We need a crosshead for a scissor lift: it carries the screw's nut and drives the lower ends of two links.

Datum: the screw's axis, at the line of the link pivots; forward is away from the motor.
- Nut: 26 long in all; body 20 mm, flange 42 x 24 x 4, two M4 holes 16 mm either side of the axis.
- Links: bushes' faces 37.3 mm either side. Pivots are 8 x 28 mm pins, which must reach 50.5 mm out.
- Ahead: a fixed round boss, 27 mm, comes to 5 mm behind the pivot line at the end of travel.
- Above: folded links pass 32 to 37 mm out, 11 mm above the axis. A 12 mm tie bar joins them, its middle 22.5 mm above the pivot line.
- Below: a deck, 21 mm down.
- Limit magnet, 8 x 5: facing backward, 29 mm behind the pivots, 23 left, 8.5 down.

Lifting pulls it backward with 1.9 kN. Carrying the machine loads it the other way with 2.4 kN, doubled in a snatch. Wet and gritty. Make 150 a year.

The boss ahead takes the place where the nut would naturally sit. So the nut goes behind the pivots, with its flange on the rear face, and a notch 29 mm wide and 15 mm deep lets the boss in with 1 mm at each side. At the notch's inner corners, rounded to 4.2 mm, the boss's edge has only 0.3 mm.

The body is milled from 6061-T6, 28 mm high. Its ends are cut down to 8 mm above the axis, so the folded links clear them by 3 mm. In plan it narrows toward the rear, where only the flange and the magnet need width.

The 8 mm pins are pressed 14.6 mm deep into reamed holes. The links pull 3.7 mm from the holes' mouths, so in a snatch 2,400 N x 3.7 mm bends a pin at 177 MPa.

The weakest section is beside the nut's bore, where two strips of 4 mm remain above and below. There 1,200 N x 25 mm on 640 mm³ makes 47 MPa, and twice that in a snatch. Lifting hangs on the two M4 screws, with 950 N each. The magnet is bonded into a pocket 5.3 mm deep. The nut's flange covers part of the magnet, which is 5 mm thick itself, so in a pocket of 5 mm any glue beneath it would hold the flange off the rear face.

CAD program (CadQuery, mm):

```python
"""Cross slider. Carries the nut and the lower ends of the outer links. About the screw's axis: x to the left, y up, z forward from the pins."""

from math import radians, tan
import cadquery as cq

TIGHT = 0.02  # pressed seats of bearings and dowels are cut under size, so that they stay tight in warm aluminium
LINK_T = 5
RAIL_Y = 46
REAR_TIE_Y = 37.1
SLIDER_T, SLIDER_H, SLIDER_END_H, SLIDER_PIN = 16, 28, 16, (8, 28)
SLIDER_BACK, SLIDER_BACK_Y, SLIDER_STEP_Y, SLIDER_NOTCH = 29, 29, 24, (14.5, 7)  # the nut lies behind the pins, and the fixed boss comes between them
NUT_D = 20
NUT_FLANGE = (42, 24, 4)
NUT_SCREW_Y = 16
REED_Y = 23
MAGNET = (8, 5)
MAGNET_DROP = 8.5
PITCH = {1.6: 0.35, 2: 0.4, 2.5: 0.45, 3: 0.5, 4: 0.7, 5: 0.8, 6: 1, 8: 1.25}
SIDES = (-1, 1)  # right, left


def turned(*profile):
    """A round piece about the z axis, from (radius, height) corners."""
    return cq.Workplane("XZ").polyline(profile).close().revolve(360, (0, 0, 0), (0, 1, 0))


def tapped(d, enters):
    """A blind tapped hole for a screw that enters so far: the thread, and the tap drill's run-on and point."""
    pitch = PITCH[d]
    core, thread = round(d - pitch + 0.001, 2 if d < 3 else 1) / 2, round(enters + 1.5 * pitch + 0.05, 1)
    drilled = round(thread + 1.5 * pitch + 0.1, 1)
    return turned((0, 0), (d / 2, 0), (d / 2, thread), (core, thread), (core, drilled), (0, drilled + core * tan(radians(20))))


def bore(d, depth, lead=0):
    """A plain hole with a flat floor, and a lead-in chamfer at its mouth."""
    mouth = [(d / 2 + lead, 0), (d / 2, lead)] if lead else [(d / 2, 0)]
    return turned((0, 0), *mouth, (d / 2, depth), (0, depth))


def reamed(d, depth, lead):
    """A blind reamed hole with its lead-in, and the pilot drill's run-on and point."""
    pilot, drilled = round(d - 0.2, 1) / 2, depth + 0.6
    return turned((0, 0), (d / 2 + lead, 0), (d / 2, lead), (d / 2, depth), (pilot, depth), (pilot, drilled), (0, drilled + pilot * tan(radians(20))))


SLIDER_PIN_Y = RAIL_Y + LINK_T - 0.5 - SLIDER_PIN[1]

high, front = SLIDER_H / 2, SLIDER_T / 2
half = [(SLIDER_BACK_Y, -SLIDER_BACK), (REAR_TIE_Y, -front), (REAR_TIE_Y, front), (SLIDER_NOTCH[0], front), (SLIDER_NOTCH[0], -SLIDER_NOTCH[1])]
slider = (
    cq.Workplane("XZ")
    .polyline(half + [(-x, z) for x, z in half[::-1]])
    .close()
    .extrude(high, both=True)
    .edges("|Y")
    .edges(cq.selectors.BoxSelector((-SLIDER_NOTCH[0] - 1, -1, -front - 1), (SLIDER_NOTCH[0] + 1, 1, front + 1)))
    .fillet(4.2)
)

# the folded inner links pass over its ends
ends = (
    cq.Workplane("XY")
    .pushPoints([(s * (SLIDER_STEP_Y + RAIL_Y) / 2, (SLIDER_END_H / 2 + SLIDER_H) / 2) for s in SIDES])
    .rect(RAIL_Y - SLIDER_STEP_Y, SLIDER_H - SLIDER_END_H / 2)
    .extrude(SLIDER_BACK, both=True)
)
slider = slider.cut(ends)

slider = slider.cut(bore(NUT_D + 0.1, SLIDER_BACK, 0.5).translate((0, 0, -SLIDER_BACK)))
for s in SIDES:
    slider = slider.cut(tapped(4, 14 - NUT_FLANGE[2]).translate((s * NUT_SCREW_Y, 0, -SLIDER_BACK)))
    pin = reamed(SLIDER_PIN[0] - TIGHT, REAR_TIE_Y - SLIDER_PIN_Y + 0.2, 0.4)
    slider = slider.cut(pin.rotate((0, 0, 0), (0, 1, 0), -90 * s).translate((s * REAR_TIE_Y, 0, 0)))

# room for glue beneath the magnet, which the nut's flange partly covers
slider = slider.cut(bore(MAGNET[0] + 0.1, MAGNET[1] + 0.3).translate((REED_Y, -MAGNET_DROP, -SLIDER_BACK)))

result = slider
```
